Between a solenoid's armature and a hydraulic valve spool, a pin has to carry 132 N of push, the most that the spool needs, through the middle of the magnetic pole without leading flux past the working gap. It is held immovably in the armature's 6 mm seat, 12 mm deep, with a 3.5 mm vent hole through the middle of its flat floor; measured from the floor of that seat, the spool's flat end lies 48.8 mm away at rest, and 0.3 mm of play must remain. On the way it passes a loose shim with a 6.2 mm bore and the pole's 7 mm hole, through which mineral oil at -20 to 70 °C must also flow; make 20,000 a year.

A magnetic pin would bridge the gap between armature and pole, so I use stainless steel 304. The shape is a plain cylinder, so it can be cut from wire, sized and chamfered in one blow, then ground centreless.

- **Length:** 48.8 - 0.3 = 48.5 mm. The pin is pressed home to the floor of its seat, so how far it stands out needs no adjusting.
- **Diameter:** 6.03 mm, a 0.03 mm press fit in the seat. It leaves 0.17 mm of play in the shim and nearly 0.5 mm all round in the pole's hole, where the oil passes.
- **Ends:** a 0.8 mm chamfer leads the pin into its seat. Both ends have it, so the pin goes in either way round.

The chamfered tip is still 4.4 mm across and carries 132 / 15.4 = 9 MPa. At the other end the vent hole leaves a ring of 15.4 - 9.6 = 5.8 mm² on the seat's floor, which carries at most 132 / 5.8 = 23 MPa, still little for either steel.

The model, in OpenSCAD:

```openscad
// Push pin.

$fn = 96;

BODY_L = 92;
SHOULDER_X = 31;
ROOM_DEEP = BODY_L / 2 - SHOULDER_X;
STROKE = 3;
STUB_L = 10;
POLE_AT = 28;
SHIM_T = 0.5;
// pressed home to the flat floor of its seat, which sets the stroke
PIN_D = 6;
PIN_PRESS = 0.03;
PIN_IN = 12;
PIN_LEAD = 0.8;
PIN_PLAY = 0.3;
PULL = STROKE + PIN_PLAY;
ARM_AT = POLE_AT + SHIM_T + PULL;
PIN_AT = STUB_L - ROOM_DEEP + PIN_PLAY;
PIN_L = ARM_AT + PIN_IN - PIN_AT;

// A cylinder on the z axis, chamfered at both ends.
module rod(d, z0, z1, lead) {
    r = d / 2;
    rotate_extrude()
        polygon([
            [0, z0],
            [r - lead, z0],
            [r, z0 + lead],
            [r, z1 - lead],
            [r - lead, z1],
            [0, z1]
        ]);
}

rod(PIN_D + PIN_PRESS, 0, PIN_L, PIN_LEAD);
```
